A robot's base has an opening at the back where its cables plug in. Your part closes it and carries the connectors.

Datum: the centre of the machined face, which is 224 x 150 mm. The opening is 196 x 108 mm. Six M5 threads lie at 0 and ±96 mm across, ±63 mm up and down.

It carries:
- a power connector: insert 86 x 32 mm, four M4 screws on 103 x 32 mm, housing with levers 115 x 48 mm
- a signal connector: insert 66 x 32 mm, M4 screws on 83 x 32 mm, housing with levers 95 x 48 mm
- inside, a 60 x 84 mm battery board on M3 standoffs, holes on 52 x 76 mm
- a protective-earth stud that needs a 6 mm hole

The connector screws are driven from inside. Allow for a 100 N tug on either cable. Dusty workshop; 120 a year.

Everything is a hole in one plane, so this is a flat laser-cut plate: S235, 3 mm thick, 220 x 146 mm, which stays 2 mm inside the machined face all round. Steel takes a pressed earth stud. The base itself is earthed from that stud, through the plate and its six M5 screws. So the plate is coated, except round the stud and in a 10 mm circle under each M5 head, where a coat could cut the base off from earth.

The room behind decides the layout. Connector screws enter from inside, so their heads must fall within the opening's half width of 98 mm. Both connectors sit to one side, with their outer screws at 87.5 mm. One is 26 mm above the middle and the other 26 mm below, which leaves 4 mm between their levers. The battery board takes the other side, centred 54 mm from the middle, and the earth stud fits between board and connectors.

The cut-outs are 87 x 35 and 67 x 35 mm, so each insert passes with 0.5 mm at its ends. The fixing holes are 5.5 mm for M5.

CAD program (OpenSCAD, mm):

```openscad
// Connector plate, about the centre of the machined face: z = 0 lies on that face, +z points out of the base and +y down.

$fn = 96;

eps = 0.01;

box_w = 224;
// screw holes of the bulkhead housings
size_16b = [103, 32];
size_10b = [83, 32];
// place and size
connectors = [
    [[36, -26], size_16b],  // Power
    [[46, 26], size_10b],   // Signal
];
battery_board_holes = [52, 76];
battery_board_at = [-54, 0];
connector_plate_t = 3;
base_earth = [-11, 10];

module rounded_rectangle(size, r) {
    offset(r = r)
        square([size[0] - 2 * r, size[1] - 2 * r], center = true);
}

// Children at the corners of a centred rectangle
module at_corners(size) {
    for (x = [-1, 1], y = [-1, 1])
        translate([x * size[0] / 2, y * size[1] / 2])
            children();
}

linear_extrude(height = connector_plate_t)
    difference() {
        rounded_rectangle([box_w - 4, 146], 8);

        for (x = [-96, 0, 96], y = [-63, 63])
            translate([x, y])
                circle(r = 2.75);

        for (connector = connectors)
            translate(connector[0]) {
                rounded_rectangle([connector[1][0] - 16, 35], 3);
                at_corners(connector[1])
                    circle(r = 2.25);
            }

        translate(battery_board_at)
            at_corners(battery_board_holes)
                circle(r = 1.7);

        translate(base_earth)
            circle(r = 3);
    }
```
